A servo motor for heavy loads needs a slower, steadier rotor. One of these goes on the shaft at each end of the magnet core, and each must add at least 1.7 × 10⁻⁵ kg m².

Measured from the face of the 41 mm brass ring it rests against:
- the shaft's seat is 23.035 to 23.048 mm in diameter, and the ring is pressed on;
- at the rear end, a 27 mm shaft collar bears on the ring's other face at 9 mm;
- at the front end, a ball bearing begins at 12 mm, and a puller needs 3 mm of room behind it;
- the finished rotor is drawn through a 43 mm bore.

It turns at up to 4500 rpm and is accelerated at up to 47,000 rad/s². It must run true, since balancing can remove only a little metal. Air inside the motor is warm and dry. Make 120,000 a year.

Inertia grows with the fourth power of the radius, so the ring takes nearly all the bore it passes: 42 mm, with 0.5 mm to spare all round. At the 9 mm width that the collar sets, steel weighs 69 g and gives 0.069 / 2 × (0.021² + 0.0115²) = 2.0 × 10⁻⁵ kg m². Aluminium would give a third of that and miss the target.

It is a plain ring, so I turn it from free-cutting 11SMnPb30 bar. Bore and rim are cut in one chucking and therefore run true. Blackening is enough in dry air.

The bore is 23 H7, which leaves 0.014 to 0.048 mm of interference. Acceleration asks for 2.0 × 10⁻⁵ × 47,000 = 0.9 N m. Even the loosest fit presses with about 44 MPa and holds tens of newton metres, so no key is needed. Edges of 0.5 mm lead it onto the shaft.

CAD program (CadQuery, mm):

```python
"""Inertia ring."""

import cadquery as cq

LEAD_IN = 0.5
CORE_BORE = 23
INERTIA_D, INERTIA_T = 42, 9  # the front one leaves 3 behind the bearing for a puller

result = (
    cq.Workplane("XY")
    .circle(INERTIA_D / 2)
    .circle(CORE_BORE / 2)
    .extrude(INERTIA_T)
    .faces("<Z or >Z")
    .edges()
    .chamfer(LEAD_IN)
)
```
